Please design the fixed axle for the two free-running rear wheels of a 609 kg cleaning robot.

All positions run outward from the machine's centreline. Two frame legs, each 8 thick, have their inner faces at 230. Each has a slot 25.4 wide, open at the bottom, whose closed end sits on the axle. Outside each leg comes a stack with a 25 bore: spacer, bearing 6205, spacer, bearing, ending at 296. An end washer 33 across, with a 9 mm hole, closes it. The wheel's middle is at 272 and its radius is 90.

Near tipping, one wheel carries 3,200 N; add 600 N sideways at the floor. The axle must also stay in its slots when the machine is lifted. Floors are wet with detergent. 400 a year.

The axle doesn't turn, so it can also be the clamp that holds everything together. I take 30 mm bright bar in C45 and turn only the ends, to 25 g6, for slots and bearings. The 460 mm between the legs stays as drawn.

The two shoulders bear on the legs' inner faces. Each end stops at 295, 1 short of the stack, so a screw in the end pulls the washer onto the bearings and grips the leg between stack and shoulder. That keeps the axle in its open slots when the machine is lifted. The ends are tapped M8, 20 deep.

The worst section is at the shoulder, 42 from the wheel's middle. With both loads added, (3200 × 42 + 600 × 90) / 1532 = 123 MPa, which C45 bears easily. The tapped holes end outside that section. Zinc plating guards against the wet floor. But 8 µm of it adds 0.016 to the diameter: on ends turned to a plain 25, the bearings, with bores of 24.990 to 25.000, would be 0.016 to 0.026 tight, jam and take up much of the screw's pull. So the ends are 25 g6 after plating, which is 24.980 to 24.993, and are turned 0.016 smaller than that. The bearings then slide or, at worst 0.003 tight, need only a light push.

The part in FreeCAD (millimetres):

```python
"""Rear axle."""

import FreeCAD as App
import Part
from FreeCAD import Vector

DOWN = Vector(0, 0, -1)
leg_x = 230
rear_wheel_x = 244

axle_end = rear_wheel_x + 51
end_d = 24.987  # 25 g6 after zinc plating, 24.980 to 24.993, so that the bearings slide on
chamfer = 0.5

axle = Part.makeCylinder(end_d / 2, 2 * axle_end, Vector(0, 0, -axle_end))
axle = axle.makeChamfer(chamfer, [e for e in axle.Edges if isinstance(e.Curve, Part.Circle)])
middle = Part.makeCylinder(30 / 2, 2 * leg_x, Vector(0, 0, -leg_x))
part = axle.fuse(middle).removeSplitter()

# Round holes in both ends
d, depth = 8, 20
part = part.cut(Part.makeCylinder(d / 2, depth, Vector(0, 0, axle_end), DOWN))
part = part.cut(Part.makeCylinder(d / 2, depth, Vector(0, 0, -axle_end)))

result = part
Part.show(result)
```
